- Ends a robot's turn in both directions: a lug on the turning column runs into a buffer on either side of this block.
- Datum: floor of a milled slot in the iron base. The slot is 8 mm deep, 32.2 wide and 68 long, open at its outer end; the blow comes across its width. Two M10 threads, 25 mm deep, lie on its centre line, 35 mm apart.
- Two buffers, 40 mm in diameter and 40 long, each with an M8 stud of 15 mm. They must clear the base's face beside the slot.
- The lug sweeps from 12 to 58 mm above the slot's floor, and the column's underside passes at 58.
- A hit at full speed gives about 50 kN. 300 a year.

A 50 kN blow should go into the base, not through screws in shear. The block therefore fills the slot's width with 0.2 mm of play and leans on its wall: 50,000 / (56 x 8) = 112 MPa, which C45 and grey iron bear in compression.

It is sawn from bright flat bar, 56 x 32 mm and 48 high, so the leaning faces need no milling. The buffers sit 29 mm up, where they clear the base's face by 1 mm and meet the lug. One M8 thread right through takes both studs, 30 of its 32 mm.

The blow also tips the block: 50 kN x 25 mm, held over a 16 mm heel by two screws, is 39 kN each. An M10 of class 12.9 bears about 56 kN. The heads lie in counterbores 20 mm deep, and the top stays 10 mm under the column.

The part in CadQuery (millimetres):

```python
"""Base stop block. Stands in a slot of the base, with a buffer at each end of one thread."""

import cadquery as cq

CLEAR = {3: 3.4, 4: 4.5, 5: 5.5, 6: 6.6, 8: 9, 10: 11, 12: 13.5}
SPOT = {3: 6.5, 4: 8, 5: 10, 6: 11, 8: 14.5, 10: 18, 12: 20}

BASE_BLOCK, BASE_BLOCK_SPOT = (56, 32, 48), 28
BASE_BLOCK_BOLTS = 10, [(17.5, 0), (-17.5, 0)]
BASE_BUFFER_Z = 29  # a buffer on each side


def stop_block(size, bolts, spot):
    m, places = bolts
    return (
        cq.Workplane("XY")
        .box(*size, centered=(True, True, False))
        .faces(">Z")
        .workplane(origin=(0, 0, 0))
        .pushPoints(places)
        .cboreHole(CLEAR[m], SPOT[m], size[2] - spot)
    )


stop = (
    stop_block(BASE_BLOCK, BASE_BLOCK_BOLTS, BASE_BLOCK_SPOT)
    .faces("<Y")
    .workplane(origin=(0, 0, BASE_BUFFER_Z))
    .hole(8)
)

result = stop
```
